This piece closes a toy's small gearbox and carries the upper bearing of the joint that the gearbox swings. Datum: the joint axis and the case's top face; x forward, y left, z up, in mm.

- Case: 2.1 dowel sockets at (25.3, 7.4), (14.9, -7.4); 2 mm screws at (9.4, 10.2), (17.5, -9.3).
- Toy's body: screw bosses at z 0, (28.2, 12.7), (10.5, -9.8).
- Motor on top at (29.5, 0): 4.8 bush, M1.6 screws at y ±4.5.
- 1.5 gear pins at (25.25, -4.79), (21, 0), (17, 5.99), tops at z -0.2, 2.3, 5.6. Gears on the first two reach z -2.6; the one on the third is 11.8 across to z -0.4 and 4.2 across to z 3.5.
- At (13, 0): gear 11.8 across to z 3.3, clutch and crank 10.4 across to z 11.9, crank journal 9.6 to z 13.8.
- Joint pin: 2.5, from above, tip at z 12.75, up to 176 N rearward. A battery lies below, up to z 10.9, and the joint's arm above, from z 15.05.
- 100,000 a year.

Every shaft that leaves the case ends here, so one ABS moulding holds all the centres: three blind pin holes, the 9.8 mm crank bearing and the joint's bearing.

The 2 mm plate carries the motor. Over the last gear it rises into a hood, and over the clutch into a cup of 10.8 mm bore. From the cup's top a lug reaches back to the joint axis, 13 mm away. It is 13 mm wide round the crank and 8 mm round the pin, and a 1 mm boss lengthens the bearing. The pin's hole is blind, with a 0.9 mm floor, so the pin cannot reach the battery.

A slide forms the lug's underside; the rest draws straight. Two tapered dowels, 4.5 mm long, enter the case before any gear pin meets its hole, which happens over the last 2.3 mm.

The lug is the weak place: at 176 N I estimate 38 MPa, where ABS yields at 42, so it needs a pull test.

The part in CadQuery (millimetres):

```python
"""Gear lid.

The origin is on the joint's (the waist's) axis, 46.7 below the case's top face; x points backward, y right and z up.
"""

import math
import cadquery as cq

RIB = 1.2
DRAFT = 0.6
PLAY = 0.1  # a side, where one moulding is located in another
LEAD_IN = 0.3
DOWEL = 2
SCREW_HOLE = 2.3
BOSS = 4.1
RUN = 0.1
MODULE, PINION, FAST_WHEEL, SLOW_WHEEL = 0.4, 8, 24, 28
PINION_TOOTH = (0.5, 0.8, 1.4)
WHEEL_TOOTH = (-0.5, 1.25, 1.1)
MOTOR_X = -29.5
MIDDLE_X = -21
CRANK_X = -13
CASE_TOP = 46.7
CASE_FLOOR = 1.5
CASE_WALL = 1.4
LID_T = 2
GEAR_ROOM = 0.5
LID_TOP = CASE_TOP + LID_T
FIRST_Z = (40.7, 42.2, 44.1)
THIRD_Z = (44.3, 46.3, 50.2)
CRANK_FLANGE_TOP = 58.6
SHAFT_D = 1.5
GEAR_PINS = ((38.5, 8), (39, 10), (40.3, 12))  # ISO 2338, 1.5 across: foot and length
CRANK_JOURNAL = 9.6
CUP_D, CUP_TOP, CASE_BACK = 10.8, 60.6, -7.7
LID_SCREWS, MOUNT_SCREWS = ((-9.4, -10.2), (-17.5, 9.3)), ((-28.2, -12.7), (-10.5, 9.8))
LID_DOWELS, LID_DOWEL_LONG = ((-25.3, -7.4), (-14.9, 7.4)), 4.5  # they enter before the gear pins and the crank's journal meet their holes, and the pinion on the motor's shaft its gear
MOUNT_EARS = (((-20, -9.5), (-30, -5)), ((-17, 8.5), (-10, 3)))  # where each ear grows out of the lid
MOTOR_BUSH = 4.8
MOTOR_SCREW = 4.5
LUG_R = 3
LUG_T = 2.2
LUG_EYE = 4
LUG_ROOT = 6.5
LUG_BOSS, LUG_FLOOR = 1, 0.9  # the upper pin's hole is blind, for the cell lies under it
WAIST_PIN = 2.5
WAIST_PIN_PLAY = 0.15


def sin(degrees):
    return math.sin(math.radians(degrees))


def cos(degrees):
    return math.cos(math.radians(degrees))


def tan(degrees):
    return math.tan(math.radians(degrees))


def bearing(start, end):
    return math.degrees(math.atan2(end[1] - start[1], end[0] - start[0]))


def polar(centre, radius, degrees):
    return centre[0] + radius * cos(degrees), centre[1] + radius * sin(degrees)


def flanks(x, y):
    return [(x, y), (x, -y)]


def belt(rounds, z):
    """The outline drawn tight round circles (centre, radius), which are given counter-clockwise."""
    ends = []
    for (a, ra), (b, rb) in zip(rounds, rounds[1:] + rounds[:1]):
        ends.append(bearing(a, b) - math.degrees(math.acos((ra - rb) / math.dist(a, b))))
    outline = cq.Workplane("XY", origin=(0, 0, z)).moveTo(*polar(*rounds[0], ends[-1]))
    for k, (centre, radius) in enumerate(rounds):
        start, sweep = ends[k - 1], (ends[k] - ends[k - 1]) % 360
        after, its_radius = rounds[(k + 1) % len(rounds)]
        outline = (
            outline.threePointArc(polar(centre, radius, start + sweep / 2), polar(centre, radius, start + sweep))
            .lineTo(*polar(after, its_radius, ends[k]))
        )
    return outline.close()


def peg(at, d, tip, root, draft=DRAFT):
    """A boss, pin or hole along z: d across at its tip, and wider by its draft toward its root."""
    high, foot, way = abs(root - tip), cq.Vector(*at, tip), cq.Vector(0, 0, root - tip)
    if draft:
        solid = cq.Solid.makeCone(d / 2, d / 2 + high * tan(draft), high, foot, way)
    else:
        solid = cq.Solid.makeCylinder(d / 2, high, foot, way)
    return cq.Workplane(obj=solid)


def lead_in(at, d, mouth, way, size=LEAD_IN):
    """Chamfers the mouth of a hole that runs up (1) or down (-1)."""
    return peg(at, d, mouth + way * size, mouth, 45)


def dowel(at, tip, root, d=DOWEL, draft=0):
    """A pin with a chamfered tip, d across at its root."""
    shoulder = tip + math.copysign(LEAD_IN, root - tip)
    d -= 2 * abs(root - shoulder) * tan(draft)
    return peg(at, d - 2 * LEAD_IN, tip, shoulder, 45).union(peg(at, d, shoulder, root, draft))


def between(first, second, from_first, from_second, side):
    """The place at these distances from two places on the x axis."""
    run = (from_first ** 2 - from_second ** 2 + (second - first) ** 2) / (2 * (second - first))
    return first + run, side * math.sqrt(from_first ** 2 - run ** 2)


FAST_SPAN, SLOW_SPAN = MODULE * (PINION + FAST_WHEEL) / 2, MODULE * (PINION + SLOW_WHEEL) / 2
MOTOR_AT, SECOND_AT, CRANK_AT = (MOTOR_X, 0), (MIDDLE_X, 0), (CRANK_X, 0)
FIRST_AT, THIRD_AT = between(MOTOR_X, MIDDLE_X, FAST_SPAN, FAST_SPAN, 1), between(MIDDLE_X, CRANK_X, SLOW_SPAN, SLOW_SPAN, -1)
GEARS_AT = (FIRST_AT, SECOND_AT, THIRD_AT)
FAST_TIP, SLOW_TIP, PINION_TIP = (MODULE * (count / 2 + sum(tooth[:2])) for count, tooth in ((FAST_WHEEL, WHEEL_TOOTH), (SLOW_WHEEL, WHEEL_TOOTH), (PINION, PINION_TOOTH)))
HOOD, WHEEL_HOOD, PINION_HOOD = THIRD_Z[2] + 2 * PLAY, 2 * (SLOW_TIP + GEAR_ROOM), 2 * (PINION_TIP + GEAR_ROOM)  # room in the lid for the last stage
PIN_TOPS = [foot + long + 0.3 for foot, long in GEAR_PINS]
CASE_ROUNDS = [((MOTOR_X, -MOTOR_SCREW), PINION_TIP + 0.3 + CASE_WALL), (THIRD_AT, SLOW_TIP + GEAR_ROOM + CASE_WALL), (LID_SCREWS[0], BOSS / 2 + 0.4),
               ((CASE_BACK, 0), 1 + CASE_WALL + 0.3), (LID_SCREWS[1], BOSS / 2 + 0.4), (FIRST_AT, FAST_TIP + GEAR_ROOM + CASE_WALL),
               ((MOTOR_X, MOTOR_SCREW), PINION_TIP + 0.3 + CASE_WALL)]


def lug(z):
    """From the gearbox back to the waist axis."""
    return belt([((0, 0), LUG_EYE), (CRANK_AT, LUG_ROOT)], z)


# its underside has draft for a slide
underside = cq.Plane(origin=(LUG_EYE, 0, CUP_TOP - LUG_T), xDir=(cos(DRAFT), 0, sin(DRAFT)), normal=(-sin(DRAFT), 0, cos(DRAFT)))
upper_lug = lug(CUP_TOP).extrude(-2 * LUG_T).cut(cq.Workplane(underside).rect(60, 60).extrude(-2 * LUG_T))

lid = belt(CASE_ROUNDS, CASE_TOP).extrude(LID_T)
for screw, roots in zip(MOUNT_SCREWS, MOUNT_EARS):
    lid = lid.union(belt([(at, BOSS / 2 + 0.3) for at in (screw, *roots)], CASE_TOP).extrude(LID_T))

# hood over the output gear, and cup over the clutch
lid = (
    lid.union(peg(CRANK_AT, WHEEL_HOOD + 2 * CASE_WALL, HOOD + CASE_FLOOR, CASE_TOP))
    .union(peg(CRANK_AT, CUP_D + 2 * CASE_WALL, CUP_TOP, HOOD))
    .union(upper_lug)
    .union(peg(THIRD_AT, PINION_HOOD + 2 * RIB, HOOD + CASE_FLOOR, CASE_TOP))
)
for at, top in zip(GEARS_AT[1:], PIN_TOPS[1:]):
    lid = lid.union(peg(at, BOSS - 0.4, top + 1, CASE_TOP))
lid = lid.union(peg(FIRST_AT, BOSS - 0.7, FIRST_Z[2] + 2 * PLAY, CASE_TOP))

lid = (
    lid.cut(peg(CRANK_AT, WHEEL_HOOD, HOOD, CASE_TOP))
    .cut(peg(CRANK_AT, CUP_D, CRANK_FLANGE_TOP + 2 * PLAY, HOOD))
    .cut(lead_in(CRANK_AT, CUP_D, HOOD, 1, 2 * LEAD_IN))
    .cut(peg(CRANK_AT, CRANK_JOURNAL + 2 * PLAY, CUP_TOP, CASE_TOP, 0))
    .cut(peg(THIRD_AT, PINION_HOOD, HOOD, CASE_TOP))
)
for at, top, face in zip(GEARS_AT, PIN_TOPS, (FIRST_Z[2] + 2 * PLAY, CASE_TOP, HOOD)):
    lid = lid.cut(peg(at, SHAFT_D + RUN, top, face, 0)).cut(lead_in(at, SHAFT_D + RUN, face, 1))

for at in LID_DOWELS:
    lid = lid.union(dowel(at, CASE_TOP - LID_DOWEL_LONG, CASE_TOP, draft=DRAFT))

lid = lid.cut(peg(MOTOR_AT, MOTOR_BUSH + PLAY, LID_TOP, CASE_TOP, 0))
for at in flanks(MOTOR_X, MOTOR_SCREW):
    lid = lid.cut(peg(at, 1.8, LID_TOP, CASE_TOP, 0))
for at in (*LID_SCREWS, *MOUNT_SCREWS):
    lid = lid.cut(peg(at, SCREW_HOLE, LID_TOP, CASE_TOP, 0))

lid = (
    lid.union(peg((0, 0), 2 * LUG_R - 0.4, CUP_TOP + LUG_BOSS, CUP_TOP, 0))
    .cut(peg((0, 0), WAIST_PIN + WAIST_PIN_PLAY, CUP_TOP + LUG_BOSS, CUP_TOP - LUG_T + LUG_FLOOR, 0))
)

result = lid
```
